Background: the track wheels of a caravan mover turn on bearings round a fixed axle, which two flat arms carry at its ends.

Positions along the axle, from the outer face of the first arm:
- first arm, 0 to 8 mm, with a 20 mm eye;
- 6004 bearings (bore 20 mm) at 10.3 to 22.3 mm and at 120.7 to 132.7 mm;
- second arm, 135 to 140 mm, with a 20 mm eye.

Requirements:
- Keep both arms on the axle, with about 0.5 mm of end play.
- Go in from the second arm's side, through bearings already pressed into the hub.
- Reach no more than 5.5 mm beyond the first arm, where the machine's body begins.
- Carry 800 N vertically at each bearing, plus 2.5 kN of chain and track pull at the second bearing.
- Withstand wet and road salt; 6,000 a year.

The load sits close to the arms, so bending is small. At the second bearing 2.5 kN acts about 11 mm from the arm's middle: 27 N m, or some 85 MPa in a 15 mm section with the vertical load included. C45 carries that without hardening.

So the middle is turned down to 15 mm over 94 mm, with 8 mm tapers. This saves about 90 g, and only the two 20 mm bearing seats need grinding. The ends are 19.95 mm, so they pass the bearings and enter the arms' eyes easily.

Retaining rings hold the arms. Their grooves are 19 mm across and 1.3 mm wide, with 140.3 mm between their inner sides, 0.3 mm more than the 140 mm over the arms. The rings are 1.2 mm thick and can each shift 0.1 mm outward in their grooves, so the play is 0.5 mm, as asked. With the inner sides 140.6 mm apart it would be 0.8 mm, 0.3 mm too much. At 147 mm overall, each end stands 3.5 mm beyond its arm, clear of the body. Zinc plating covers all but the fits.

CAD program (CadQuery, mm):

```python
"""Axle, along z with its middle at z = 0; the first arm's outer face lies at z = -70."""

import cadquery as cq

FRAME_ROOM = (75, 193)  # between the walls
FRAME_WEB = (4.5, 4.5)
OUTER_ARM, INNER_ARM = (122, 30, 5), (88, 22, 8)  # tail, nose, thickness
ARM_IN, ARM_OUT = FRAME_ROOM[0] - FRAME_WEB[0], FRAME_ROOM[1] + FRAME_WEB[1]  # where the arms lie on the frame
CIRCLIPS = {20: (1.2, 19, 1.3, 2.6, 4), 50: (2, 47, 2.15, 5.1, 6.9)}  # DIN 471: thickness, groove, its width, ring width, lug
HUB_BEARING = (20, 42, 12, 27)
BEARING_BORE = HUB_BEARING[0]
AXLE_L, AXLE_END_D, AXLE_END_L, AXLE_WAIST_D, AXLE_WAIST_L, AXLE_TAPER = 147, 19.95, 10, 15, 94, 8
END_PLAY = 0.5
CLIP_SHIFT = CIRCLIPS[BEARING_BORE][2] - CIRCLIPS[BEARING_BORE][0]  # each circlip can move so far outward in its groove
AXLE_CLIPS = ARM_OUT + OUTER_ARM[2] - ARM_IN + INNER_ARM[2] + END_PLAY - 2 * CLIP_SHIFT  # between the inner sides of its two grooves

_, groove, slot, _, _ = CIRCLIPS[BEARING_BORE]
end, clip, seat, waist, r = AXLE_L / 2, AXLE_CLIPS / 2, AXLE_L / 2 - AXLE_END_L, AXLE_WAIST_L / 2, AXLE_END_D / 2
axle = (
    cq.Workplane("XZ")
    .polyline([
        (0, 0), (AXLE_WAIST_D / 2, 0), (AXLE_WAIST_D / 2, waist - AXLE_TAPER), (BEARING_BORE / 2, waist),
        (BEARING_BORE / 2, seat - 1), (r, seat), (r, clip), (groove / 2, clip),
        (groove / 2, clip + slot), (r, clip + slot), (r, end - 0.5), (r - 0.5, end), (0, end),
    ])
    .close()
    .revolve(360, (0, 0), (0, 1))
    .mirror("XY", union=True)
)

result = axle
```
